On the leaning front panel of a laboratory chiller, a column of five lamps shows the bath's level through a clear window, and this part gives the field round that window a smooth, coloured face. The plastic panel has a recess for it of 29.8 x 83.3 mm, 0.5 mm deep, with corner radii of 2.4 mm; the window, 4 x 37 mm with 1 mm corners and 0.5 mm thick, is already fixed to the recess's floor, on its centre line and 4.5 mm above its middle. A year's build takes 2,000, and users wipe the panel with 70% ethanol, so no edge should catch the cloth.

This is a flat label with one opening, so a laser cuts it from PET sheet, which bears wiping with ethanol. The laser holds the opening to about ±0.1 mm; a steel-rule die, at about ±0.25 mm, could leave it 4.2 − 0.25 = 3.95 mm wide, too narrow for the 4 mm window. It is glued into the recess.

At 0.28 mm thick it lies 0.22 mm below the surrounding panel, and a cloth passes over its outer edge instead of lifting it. The outline is 29 x 82.5 mm, which leaves 0.4 mm all round. The opening is 4.2 x 37.2 mm, only 0.1 mm clear of the window on each side. The window therefore places the foil, and the wider outer gap takes up the panel's moulding tolerance. The narrowest strip beside the opening is (29 − 4.2) / 2 = 12.4 mm wide, so the foil stays easy to handle and lay flat. The outer corners are rounded to 2 mm to follow the recess.

The model, in OpenSCAD:

```openscad
// Level foil. x runs across the panel's leaning face and y up it, from the middle of its lower edge;
// the recess's middle is at (-53.5, 97.5) and its floor at z = 0.

$fn = 96;

FOIL = 0.28;
// [centre, width, height]
LEVEL_FOIL = [[-53.5, 97.5], 29, 82.5];
LEVEL_WINDOW = [[-53.5, 102], 4, 37];
eps = 0.01;

module label(field, radius, thickness = FOIL) {
    linear_extrude(thickness)
        translate(field[0])
            offset(r = radius)
                square([field[1] - 2 * radius, field[2] - 2 * radius], center = true);
}

difference() {
    label(LEVEL_FOIL, 2);
    translate([0, 0, -eps])
        label([LEVEL_WINDOW[0], LEVEL_WINDOW[1] + 0.2, LEVEL_WINDOW[2] + 0.2], 1.1, FOIL + 2 * eps);
}
```
